Three cables of a robot's rear drive end at the machine's table, where a cabinet's leads are plugged in and out at every move. Something has to hold their sockets upright on the table.

Requirements:

- Three M12 panel sockets, put in from behind. Behind the panel each has a 16 mm flange and a straight boot, together 20 mm long; in front, a nut 17 mm across flats.
- Neighbouring sockets at least 24 mm apart, so that plugs can be gripped.
- One M5 earth stud beside them.
- A flat steel table, tapped M5 where wanted.
- A tug of 100 N on a lead.
- No more than 100 mm of table width.
- 100 a year, in dry halls.

An angle has the two faces that this needs: a panel for the sockets and a foot for the table. It is sawn from 4 mm 6063-T6 angle to 90 mm and drilled. The panel is 30 mm high and the foot 25 mm deep.

The sockets sit 24 mm apart in 12.2 mm holes, 14 mm above the table. Behind the panel their 16 mm flanges then clear the foot by 2 mm, and in front the nuts' corners clear the table by 4 mm. The row is shifted to one side, which leaves room for the earth stud at the other end.

The foot lies on the cables' side, so the plugs have a free front. Two M5 screws near its ends hold it.

A 100 N tug acts 10 mm above the foot. The 1 Nm on 90 × 4 mm is about 4 MPa.

The model, in build123d:

```python
"""Socket block, drawn with y up from the table. An angle: the cabinet's plugs come from -z, and the cables from +z, over its foot."""

from build123d import *

CLEAR = {3: 3.4, 4: 4.5, 5: 5.5, 6: 6.6, 8: 8.4, 12: 12.2}
BLOCK_W, BLOCK_T, BLOCK_FOOT, BLOCK_H, BLOCK_SCREWS = 90, 4, 25, {1: 30, 2: 50}, [(-38, 15), (38, 15)]  # of angle; heights by rows of sockets
SOCKET_Z = (14, 35)
SOCKETS = {1: [("Switch", -18, 0), ("Motor", 6, 0), ("Encoder", 30, 0)],  # kind, x and row: neighbours stand 24 apart, for the plugs' nuts
           2: [("Switch", 30, 0), ("Encoder", 18, 1), ("Motor", 6, 0), ("Switch", -6, 1), ("Motor", -18, 0), ("Encoder", -30, 1)]}
BLOCK_STUD = {1: (-37, 14), 2: (37, 38)}
DOWN = (Align.CENTER, Align.CENTER, Align.MAX)


def side(origin, x, normal):
    return Plane(origin=origin, x_dir=x, z_dir=normal)


def bore(plane, points, d, depth):
    """Round holes from a face inward."""
    with Locations(*[plane.location * Pos(*p) for p in points]):
        Cylinder(d / 2, depth, align=DOWN, mode=Mode.SUBTRACT)


def socket_holes(rows):
    return [(x, SOCKET_Z[row]) for _, x, row in SOCKETS[rows]]


BLOCK_PANEL, BLOCK_SOLE = Plane.XY.offset(BLOCK_T), side((0, BLOCK_T, 0), (-1, 0, 0), (0, 1, 0))
rows = 1

with BuildPart() as block:
    Box(BLOCK_W, BLOCK_H[rows], BLOCK_T, align=(Align.CENTER, Align.MIN, Align.MIN))
    Box(BLOCK_W, BLOCK_T, BLOCK_FOOT, align=(Align.CENTER, Align.MIN, Align.MIN))
    bore(BLOCK_PANEL, socket_holes(rows), CLEAR[12], BLOCK_T)  # M12 panel sockets, put in from behind
    bore(BLOCK_PANEL, [BLOCK_STUD[rows]], CLEAR[5], BLOCK_T)
    bore(BLOCK_SOLE, BLOCK_SCREWS, CLEAR[5], BLOCK_T)

result = block.part
```
